This arm carries the left driven wheel of an indoor ward robot and lets it follow the floor. Measure from where the axle line crosses the arm's mid-plane, 62.5 mm above the floor. The pivot lies 200 ahead and 5.5 up, in two bushes of 13 mm outside diameter, between frame ears 57 apart. A coil spring, 33 outside, presses down 120 ahead on a face 10.5 below the datum, round a 10 mm through-post whose buffer stops the arm. A 16 mm bar from the opposite arm joins it from inboard, 138 ahead and 2.5 up. A 4 mm gusset is welded across the arm 38 to 42 ahead, and reaches from 19.5 above the datum to 24.5 below. The gearbox's 66 mm flange meets the arm 26 outboard, on the axle, with a 23.6 mm spigot and four M5 screws at radius 26, at 30, 170, 245 and 315° from rearward, turning upward. The wheel, 107 outboard, may carry 430 N. The arm swings 1° up and 4° down. Twenty are needed a year.

The arm must take bending and twist, yet be cheap at 20 a year. One blank of 4 mm S355, laser-cut and bent to a channel, needs no tool of its own. The bar's hole starts 0.9 mm from the bend and the bushes' holes 5.5 mm, so bending would pull them oval: they are cut small, and bored to 16.2 and 13 mm afterwards.

The channel is 52 mm wide, which leaves 2.5 mm at each side between the ears for the bushes' flanges. Its web is the spring's seat. The 15 mm hole there leaves 2.5 mm round the guide post, so the web can tilt.

The outer flange runs on to the axle and ends in a lobe of 34 mm radius, which backs the whole gearbox flange. A 24 mm hole centres the spigot. The inner flange stops 42 mm ahead of the axle.

With the post as support, 430 N × 120 mm bends the channel by 52 N m, about 25 MPa at the flanges' edges. Behind the channel, the outer flange alone takes 430 × 83 = 35.7 N m of twist, about 150 MPa; S355 stands 205. That holds only with the gusset welded in: at the 4 mm bend relief the flange is 26 mm high instead of 44, and alone would see about 257 MPa.

CAD program (build123d, mm):

```python
"""Left swing arm.

The origin lies on the web's underside, 14.5 below the brief's datum; x points outboard, y to the rear and z up.
AXLE_Z, ARM_Z, TORSION_Z and PIVOT_Z are heights above the floor.
"""

import functools
from math import cos, radians, sin
from build123d import *

CLEAR = {3: 3.4, 4: 4.5, 5: 5.5, 6: 6.6, 8: 9, 10: 11}
WHEEL_D = 125
AXLE_Z = WHEEL_D / 2
GEAR_TILT = 10
GEAR_SCREWS = [(26 * cos(radians(a)), 26 * sin(radians(a))) for a in (20, 160, 235, 305)]
ARM_T = 4
ARM_BEND = 4
ARM_W = 52
ARM_Z = 48
ARM_LOBE_R = 34
ARM_EYE_R = 14
ARM_WEB_TO, ARM_HOLE_D, ARM_LOBE_HOLE_D, GUSSET_DROP = -42, 15, 24, 10
TORSION_HOLE_D = 16.2
TORSION_Y = -138
TORSION_Z = 65
PIVOT_Y = -200
PIVOT_Z = 68
ARM_TOP = PIVOT_Z - ARM_Z + ARM_EYE_R
BUSH_D = 13
SPRING_Y = -120


def channel(width, height, t, y0, y1):
    """A bent channel along y, with its web on z = 0; the inner radius is the thickness."""
    with BuildPart() as bent:
        with BuildSketch(Plane.XZ.offset(-y1)):
            RectangleRounded(width, 4 * height, 2 * t, align=(Align.CENTER, Align.MIN))
            with Locations((0, t)):
                RectangleRounded(width - 2 * t, 4 * height, t, align=(Align.CENTER, Align.MIN), mode=Mode.SUBTRACT)
            Rectangle(2 * width, 2 * height, mode=Mode.INTERSECT)
        extrude(amount=y1 - y0)
    return bent.part


@functools.cache
def make_left_swing_arm():
    axle, pivot, root = (0, AXLE_Z - ARM_Z), (PIVOT_Y, PIVOT_Z - ARM_Z), ARM_T + ARM_BEND
    end, top = PIVOT_Y - ARM_EYE_R, ARM_TOP
    with BuildPart() as arm:
        add(channel(ARM_W, root, ARM_T, end, ARM_WEB_TO))
        with BuildSketch(Plane.YZ.offset(ARM_W / 2 - ARM_T)) as outer:
            Polygon((end, root), (0, root), (0, top), (end, top), align=None)
            fillet(outer.vertices().group_by(Axis.X)[0].sort_by(Axis.Y)[-1], ARM_EYE_R)
            with Locations((0, -GUSSET_DROP)):  # reaches forward to the gusset
                Rectangle(-ARM_WEB_TO - ARM_T, GUSSET_DROP + root, align=(Align.MAX, Align.MIN))
            with Locations(axle):
                Circle(ARM_LOBE_R)
                Circle(ARM_LOBE_HOLE_D / 2, mode=Mode.SUBTRACT)
            with Locations(*[Pos(axle) * Rot(0, 0, GEAR_TILT) * Pos(place) for place in GEAR_SCREWS]):
                Circle(CLEAR[5] / 2, mode=Mode.SUBTRACT)
        extrude(amount=ARM_T)
        with BuildSketch(Plane.YZ.offset(-ARM_W / 2)) as inner:
            Polygon((end, root), (ARM_WEB_TO, root), (ARM_WEB_TO, top), (end, top), align=None)
            fillet(inner.vertices().group_by(Axis.Y)[-1], ARM_EYE_R)
            with Locations((TORSION_Y, TORSION_Z - ARM_Z)):
                Circle(TORSION_HOLE_D / 2, mode=Mode.SUBTRACT)
        extrude(amount=ARM_T)
        with Locations((0, SPRING_Y)):
            Hole(ARM_HOLE_D / 2)
        with Locations(Plane.YZ * Pos(pivot)):
            Hole(BUSH_D / 2)
    return arm.part


result = make_left_swing_arm()
```
